This tread covers an aluminium wheel that rolls on the inside of a rubber track at up to 2.7 km/h. The wheel's rim is a plain cylinder, 108 mm in diameter and 34 mm wide, and the rolling diameter must be 120 mm to suit the track's length. From the rim's inner edge, the track's guide lugs pass 2 mm away on one side; a fixed plate stands 3 mm beyond the outer edge on the other. A wheel normally carries 110 N, and 880 N for a moment over a crest. Grit, water and disinfectant get in. With 20 wheels on each robot and 100 robots, 2,000 are needed a year.

Rim and rolling diameter leave 6 mm of thickness, so the choices are rubber, process and edges. Natural rubber resists tearing when grit is rolled into it, and it bonds well to metal. Its life in disinfectant is to be tested.

The tyre uses the rim's full 34 mm. That spreads the load and gives the largest bonding area, while the sides stay clear of the lugs and the plate.

Both outer edges have 2 mm chamfers. If the track wanders and a lug comes in over the edge, its tip meets a slope instead of a square lip that could be peeled from the rim. A lug already beside the wheel rubs on the flat side instead: the 4 mm of rubber below the chamfer, and the rim.

At 2,000 a year a simple compression mould pays for itself. It parts on the middle of the tread, so both halves release without undercuts, and the flash lies where it can be trimmed or wears off. The bore is plain, since the bond carries the light drag of a free-running wheel.

The part in FreeCAD (millimetres):

```python
"""Tyre."""

import FreeCAD as App
import Part
from FreeCAD import Vector

WHEEL_R = 60
WHEEL_W = 34
RIM_R = 54

tyre = Part.makeCylinder(WHEEL_R, WHEEL_W)
rims = [e for e in tyre.Edges if isinstance(e.Curve, Part.Circle)]
tyre = tyre.makeChamfer(2, rims)
tyre = tyre.cut(Part.makeCylinder(RIM_R, WHEEL_W + 2, Vector(0, 0, -1)))

result = tyre
Part.show(result)
```
